- Carries the camera head of a toy rover. The child turns it endlessly and nods the head 30° each way; both must stay where they are set.
- Datum: the mast's axis at the deck's top face.
- Deck: a plain sleeve, 4.7 mm bore at its lower end, 6.8 mm long, with 9.7 mm of free depth below the datum.
- Head: its neck has three eyes of 2.2 mm for a 2 mm pin. The tilt axis is 23 mm up and 0.7 mm toward the lens side. The neck is 6.6 mm wide, with spring ribs 7.3 mm across that need squeezing 0.15 mm a side.
- Heels on the neck end the tilt on a floor 2.4 mm below that axis.
- With the lenses turned to look ahead, folding panels swing up close to the mast on the side away from them.
- Knocks on the head act up to 41.5 mm above the deck.
- 60,000 a year.

A knock on the head bends the whole mast, so column and journal are solid ABS. The 4.4 mm column has 8.4 mm³ in bending; at 40 MPa and a lever of 39 mm it takes about 8.5 N at the head's top.

The 4.5 mm journal ends 0.8 mm past the sleeve. A washer-head screw seats on that end and squeezes a 1 mm O-ring in the gap by a fifth, which holds the setting however hard the screw is driven.

At the top is a yoke 10.4 mm wide with ears 1.7 mm thick. The 7 mm between them presses each of the neck's ribs in by 0.15 mm. The pin's bore is 2.1 mm, through one ear and blind in the other, so a knurled pin bites at one end and can't pass out at the far one. The yoke's lower edge on the panels' side is bevelled, to let their tips slide past. The mould parts through the column's axis, with side cores for the pin's bore and the screw's pilot.

CAD program (build123d, mm):

```python
"""Mast. Column, and the yoke whose ears hold the head's pin. Y is up from the deck's top face, and the lenses look toward -Z."""

from math import radians, tan
from build123d import *

SCREW_L = 6.5
PILOT_D = 1.75
JOURNAL_D = 4.5
JOURNAL_L = 6.8
JOURNAL_DRAFT = 0.5
COLLAR_R = 3.1
CORD_GAP = 0.8
SWIVEL_L = JOURNAL_L + CORD_GAP
MAST_R = 2.2
TILT_H = 23
YOKE_BACK, YOKE_BEVEL, YOKE_BEVEL_H = 0.7, 0.7, 1.8
YOKE_W, YOKE_D, YOKE_DROP, YOKE_SEAT, EAR_T, EAR_R, EAR_BOSS = 10.4, 4.8, 5, 2.4, 1.7, 2.9, 0.6
TILT_PIN_D = 2
TILT_PIN_L = 10
KNURL_D = 2.2
TILT_PIN_END = YOKE_W / 2 + EAR_BOSS - 0.3


def outline(points, plane=Plane.XY):
    with BuildSketch(plane) as sketch:
        with BuildLine():
            Polyline(*points, close=True)
        make_face()
    return sketch.sketch


def spun(points, axis=Axis.Y):
    """A solid of revolution from (radius, height) points, about Y or Z."""
    with BuildPart() as solid:
        revolve(outline(points, Plane.XY if axis == Axis.Y else Plane.XZ), axis=axis)
    return solid.part


def prism(points, plane, width):
    """An outline drawn out equally to both sides of its plane."""
    with BuildPart() as solid:
        extrude(outline(points, plane), amount=width / 2, both=True)
    return solid.part


def rod(a, b, r, r_end=None):
    """A round bar from point a to point b."""
    a, b = Vector(a), Vector(b)
    plane = Plane(a, z_dir=b - a)
    return Solid.make_cone(r, r_end, (b - a).length, plane) if r_end else Solid.make_cylinder(r, (b - a).length, plane)


def socket(d, z0, z1, at=(0, 0), lead=0.3, lean=0):
    """A seat for a pin, from its chamfered mouth at z0 to z1."""
    way, end = 1 if z1 > z0 else -1, d / 2 - abs(z1 - z0) * tan(radians(lean))
    return spun([(0, z0), (d / 2 + lead, z0), (d / 2, z0 + way * lead), (end, z1), (0, z1)], Axis.Z).moved(Location(at))


TILT_AXIS = Location((0, TILT_H, -YOKE_BACK))


def swivel_pilot():
    return socket(PILOT_D, -SWIVEL_L, SCREW_L + 0.6 - SWIVEL_L, lead=0.2, lean=JOURNAL_DRAFT).rotate(Axis.X, -90)


def swivel_peg(collar):
    """Collar and solid journal. The screw seats on the journal's end, and its flange squeezes the friction ring against the sleeve."""
    r = JOURNAL_D / 2
    root = r + JOURNAL_L * tan(radians(JOURNAL_DRAFT))
    with BuildPart() as peg:
        add(spun([(0, collar + 0.7), (2, collar + 0.7), (COLLAR_R, collar), (COLLAR_R, 0), (root + 0.25, 0), (root, -0.25), (r, -JOURNAL_L), (r, 0.2 - SWIVEL_L), (r - 0.2, -SWIVEL_L), (0, -SWIVEL_L)]))
        add(swivel_pilot(), mode=Mode.SUBTRACT)
    return peg.part


def tilt_bore():
    """Through one ear, where the pin's knurl bites, and blind into the other."""
    face, r = YOKE_W / 2 + EAR_BOSS, (TILT_PIN_D + KNURL_D) / 4
    return spun([(0, face), (r + 0.3, face), (r, face - 0.3), (r, TILT_PIN_END - TILT_PIN_L), (0, TILT_PIN_END - TILT_PIN_L)]).rotate(Axis.Z, -90)


ear_x, base = (YOKE_W - EAR_T) / 2, YOKE_DROP - YOKE_SEAT
with BuildPart() as yoke:
    with Locations((0, base / 2 - YOKE_DROP)):
        Box(YOKE_W, base, YOKE_D)
        with GridLocations(4.4, 0, 2, 1):
            with Locations((0, 0, -YOKE_D / 2), (0, 0, YOKE_D / 2)):
                Box(2, base - 1, 1, mode=Mode.SUBTRACT)
    for s in (-1, 1):
        with BuildSketch(Plane.YZ.offset(s * ear_x)):
            Circle(EAR_R)
            Rectangle(YOKE_DROP, YOKE_D, align=(Align.MAX, Align.CENTER))
        extrude(amount=EAR_T / 2, both=True)
        add(rod((s * ear_x, 0, 0), (s * (YOKE_W / 2 + EAR_BOSS), 0, 0), EAR_R - 0.8))
    # The edge over the deck is bevelled steeply, so that a panel's tip slides past a mast that is a little out of line
    bevel = [(-YOKE_DROP, YOKE_D / 2 - YOKE_BEVEL), (YOKE_BEVEL_H - YOKE_DROP, YOKE_D / 2), (-YOKE_DROP, YOKE_D / 2)]
    add(prism(bevel, Plane.YZ, 2 * YOKE_W), mode=Mode.SUBTRACT)
    add(tilt_bore(), mode=Mode.SUBTRACT)
with BuildPart() as mast:
    add(rod((0, 0, 0), (0, TILT_H - YOKE_DROP + YOKE_BEVEL_H, 0), MAST_R))
    add(swivel_peg(1.4))
    with Locations(TILT_AXIS):
        add(yoke.part)

result = mast.part
```
